The floor tray of a diesel generator set is open at both ends, and drips of fuel and oil must not run out there. Please design the plate that closes an end low down.

Inside, the tray is 612 mm wide, of 4 mm mild steel, with a 4 mm radius between floor and walls. Take heights from the tray's floor. Nuts of the earth bolts stand on the side walls directly above the plate, from 70 mm up.

At one end the plate also stops the fuel tank. The tank's end face is flat above an edge radius of 24 mm. Full, it weighs about 160 kg, so a jolt of 1 g pushes with 1.6 kN.

The set works in dust and wind-blown rain. We need 600 plates a year.

The plate has to seal against floor and walls, stop a sliding tank and stay under the earth bolts. A flat strip does all three, laser cut from the same mild steel as the tray, so that it can be welded in along three edges. Powder coating follows the welding, because rain and drips lie against the seams.

It is 612 mm long, and its lower corners have a radius of 4 mm to follow the tray's folds. Square corners would foul them.

The height is 45 mm. That puts 21 mm of plate against the flat of the tank, above its rounded edge, and leaves 25 mm below the nuts.

At 4 mm thick, with the tank pushing at the top edge and only the floor seam holding, the bending stress is 1600 x 45 / (612 x 4² / 6) = 44 MPa. S235 carries that easily.

The model, in build123d:

```python
"""Bund plate, drawn at its height in the set, but midway between the tray's ends: z counts from the ground, and the tray's floor lies at z = 104."""

from functools import cache
from math import acos, sin, tan
from build123d import *

TRAY_Y, FLOOR_Z, TRAY_T = 306, 104, 4  # inside of webs and floor
ADD = Mode.ADD
X, Y, Z = Vector(1, 0, 0), Vector(0, 1, 0), Vector(0, 0, 1)


def across(axis, at):
    return {"X": Plane.YZ.offset(at), "Y": Plane.XZ.offset(-at), "Z": Plane.XY.offset(at)}[axis]


def way_of(axis):
    return {"X": X, "Y": Y, "Z": Z}[axis]


def rounded_edges(points, radii, closed):
    """Straights and tangent arcs through the corners."""
    points, count, corners = [Vector(p) for p in points], len(points), []
    for k, (p, r) in enumerate(zip(points, radii)):
        if not r or not closed and k in (0, count - 1):
            corners.append((p, None, p))
            continue
        a, b = (points[k - 1] - p).normalized(), (points[(k + 1) % count] - p).normalized()
        half = acos(a.dot(b)) / 2
        corners.append((p + a * (r / tan(half)), p + (a + b).normalized() * (r / sin(half) - r), p + b * (r / tan(half))))
    edges = []
    for k, (start, middle, end) in enumerate(corners):
        if middle is not None:
            edges.append(Edge.make_three_point_arc(start, middle, end))
        if closed or k < count - 1:
            straight = corners[(k + 1) % count][0] - end
            assert straight.dot(points[(k + 1) % count] - points[k]) > -1e-4, f"no room for the bend after {points[k]}"
            if straight.length > 1e-6:
                edges.append(Edge.make_line(end, end + straight))
    return edges


def outline(*corners):
    """A face through corners (u, v) or (u, v, radius)."""
    face = Face(Wire(rounded_edges([c[:2] for c in corners], [c[2] if len(c) > 2 else 0 for c in corners], True)))
    return face if face.normal_at().Z > 0 else -face


def mirrored(*corners):
    """The corners of one half, and those of the other across u = 0."""
    return [*corners, *((-c[0], *c[1:]) for c in reversed(corners) if c[0])]


def prism(axis, start, end, sections, mode=ADD, draft=0):
    """Extrudes sections along an axis; with draft they narrow towards the end."""
    sections = sections if isinstance(sections, list) else sections.faces()
    sketch = [across(axis, start) * s for s in sections]
    way = way_of(axis) * (1 if end > start else -1)
    extrude([s if s.normal_at().dot(way) > 0 else -s for s in sketch], abs(end - start), way, taper=draft, mode=mode)


@cache
def make_bund_plate():
    with BuildPart() as part:
        prism("X", -TRAY_T / 2, TRAY_T / 2, outline(*mirrored((TRAY_Y, FLOOR_Z, TRAY_T), (TRAY_Y, FLOOR_Z + 45))))
    return part.part


result = make_bund_plate()
```
